A short slide carrying a spindle needs a flag that darkens one of two slotted optical switches shortly before the slide meets its buffers, 10 mm either side of centre. With x from the spindle's axis and heights from the deck below, the switches stand at x = 46 and 68, their slots are 5 mm wide, open at the top at 17 and floored at 9, and the slots' mid-plane lies 0.5 mm in front of the slide's flat leg face. That face ends at x = 25 and is free above a foot whose top is at 19, while moving cables cross above the switches with their undersides at 28; the flag carries no load, works in clean air, and 300 are needed a year.

The slots' mid-plane lies half a millimetre off the leg, so a flat 1 mm sheet screwed to that face runs centrally in them, with 2 mm a side. No bend is needed. It is laser-cut from stainless 304 and passivated.

- **Blade:** 4 mm wide, centred at x = 57. It reaches a switch's middle after 11 - 2 = 9 mm, 1 mm before the buffer, and still covers it at the stop. Its tip dips 6 mm into the slot and stays 2 mm off the floor.
- **Arm:** 4.5 mm high, from 20 to 24.5 above the deck. That is 3 mm over the switches and 3.5 under the cables.
- **Root:** 20 x 9 mm, 1 mm above the foot, with two 3.4 mm holes so that it can't turn.

The model, in FreeCAD:

```python
"""X flag. Its arm steps down, clear of the moving cables.

x is measured from the spindle's axis; y is the height, with the deck at y = 30; z = 0 lies against the leg.
"""

import FreeCAD as App
import Part
from FreeCAD import Vector

UP = Vector(0, 0, 1)
THREAD = {2.5: (0.45, 2.9, 5, 5.6), 3: (0.5, 3.4, 6.2, 6.72), 4: (0.7, 4.5, 8, 8.96)}
LEG_Y = (25, 31)
FLAG_T = 1
X_SENSORS_AT = (57, -LEG_Y[1] - FLAG_T / 2)
X_FLAG_W, X_FLAG_XS, X_FLAG_ZS = 4, (5, 25), (41, 50, 54.5, 59)


def row(count, pitch, middle=0):
    return [middle + (k - (count - 1) / 2) * pitch for k in range(count)]


def pair(pitch, middle=0):
    return row(2, pitch, middle)


def grid(us, vs):
    return [(u, v) for u in us for v in vs]


def at_z(points, z):
    return [Vector(x, y, z) for x, y in points]


X_FLAG_HOLES = grid((10, 20), [54.5])


def prism(corners, deep):
    """An outline of (u, v) or (u, v, radius) corners, extruded up from XY."""
    points = at_z([corner[:2] for corner in corners], 0)
    solid = Part.Face(Part.makePolygon(points + points[:1])).extrude(UP * deep)
    rounded = {}
    for u, v, radius in (corner for corner in corners if len(corner) == 3):
        middle = Vector(u, v, deep / 2)
        rounded.setdefault(radius, []).extend(
            e for e in solid.Edges if e.CenterOfMass.distanceToPoint(middle) < 1e-4
        )
    for radius, edges in rounded.items():
        solid = solid.makeFillet(radius, edges)
    return solid


def drilled(shape, points, way, d, deep):
    return shape.cut([Part.makeCylinder(d / 2, deep, point, way) for point in points])


def cleared(shape, points, way, size, deep):
    return drilled(shape, points, way, THREAD[size][1], deep)


(near, far), (root, step), (tip, low, arm, top) = pair(X_FLAG_W, X_SENSORS_AT[0]), X_FLAG_XS, X_FLAG_ZS
flag = prism([(root, low, 1), (near, low, 1), (near, tip), (far, tip), (far, arm, 1), (step, arm, 1), (step, top, 1), (root, top, 1)], FLAG_T)
flag = cleared(flag, at_z(X_FLAG_HOLES, 0), UP, 3, FLAG_T)

result = flag
Part.show(result)
```
